- Body of a hand valve through which a machine is topped up with helium; 17 bar at rest, 27.5 bar on test.
- Datum: the valve's axis and the front of a 2 mm panel with a 12.5 mm hole. The body is clamped there by an M12 × 1 nut, 3 mm thick, on a 1 mm washer.
- Stem: M6 × 0.75 thread, a gland 8 mm across with an O-ring, and a needle that tapers from 4 to 1 mm over 4.5 mm. Shut, its tip is 19 mm behind the panel's front. It opens by two turns.
- A packing nut, M12 × 1, keeps the stem in; its inner stop lies 14 mm in front.
- Tubes, both brazed in: 6.35 mm on the axis, its end 25 mm behind; 10 mm from above, its axis 12 mm behind.
- Turned by fingers. 1,500 a year.

The stem's thread and gland must run true to the needle's seat, so I cut these three in one chucking from square brass bar. C360 machines freely and takes the brazed tubes. The bar is 19 mm square; its front end bears on the panel's back, and its flat side takes the upper tube.

In front the body is turned to an M12 × 1 neck, 16 mm long, which passes the panel and carries both nuts. Inside it is the 8 mm gland bore, then the M6 thread. The seat is the edge of a 3 mm way, 16 mm behind the panel's front, where the needle is 3 mm thick.

The branch is drilled on the mill. Its 10.1 mm socket stops 4.5 mm from the axis and leaves 1.5 mm of wall to the stem's thread. The rear socket is 7 mm deep.

The model, in OpenSCAD:

```openscad
// Charge valve body.

$fn = 96;

eps = 0.01;
BRAZE_GAP = 0.1;
M12_FINE = [12, 1];
SHEET = 2;
VALVE_W = 19;
VALVE_WAY = 3;
GLAND_D = 8;
VALVE_BACK = -32;
VALVE_OUTLET = -25;
VALVE_THREAD_END = -8.5;
GLAND_FLOOR = 1;
VALVE_SOCKET = 4.5;
STEM_THREAD = [6, 0.75];
VALVE_BRANCH = 12;
VALVE_NECK = 14;
VALVE_SEAT = -16;
QUARTER = [6.35, 0.9, 13];
HEAVY_WALL = [10, 2.5, 20];  // it carries the charge port and its hose

r = M12_FINE[0] / 2;
gland = GLAND_D / 2;

function drill_size(d) = round(20 * d) / 20;
function port(tube) = drill_size(tube[0] + BRAZE_GAP);

// One step of the bore on the z axis.
module bore(d, z0, z1) {
    translate([0, 0, z0]) cylinder(d = d, h = z1 - z0);
}

// A hole along +y at the height of the branch, starting at y.
module branch(d, y) {
    translate([0, y, -VALVE_BRANCH]) rotate([-90, 0, 0]) cylinder(d = d, h = VALVE_W);
}

module blank() {
    translate([-VALVE_W / 2, -VALVE_W / 2, VALVE_BACK])
        cube([VALVE_W, VALVE_W, -SHEET - VALVE_BACK]);
    // threaded neck with the gland's recess
    rotate_extrude()
        polygon([
            [0, -SHEET - eps], [r, -SHEET - eps],
            [r, VALVE_NECK - 0.7], [r - 0.7, VALVE_NECK],
            [gland + 0.4, VALVE_NECK], [gland, VALVE_NECK - 1],
            [gland, GLAND_FLOOR], [0, GLAND_FLOOR]
        ]);
}

difference() {
    blank();
    bore(STEM_THREAD[0], VALVE_THREAD_END, GLAND_FLOOR + eps);
    bore(STEM_THREAD[0] - STEM_THREAD[1], VALVE_SEAT, 0);
    bore(VALVE_WAY, VALVE_BACK - eps, VALVE_SEAT + eps);
    bore(port(QUARTER), VALVE_BACK - eps, VALVE_OUTLET);
    branch(VALVE_WAY, 0);
    branch(port(HEAVY_WALL), VALVE_SOCKET);
}
```
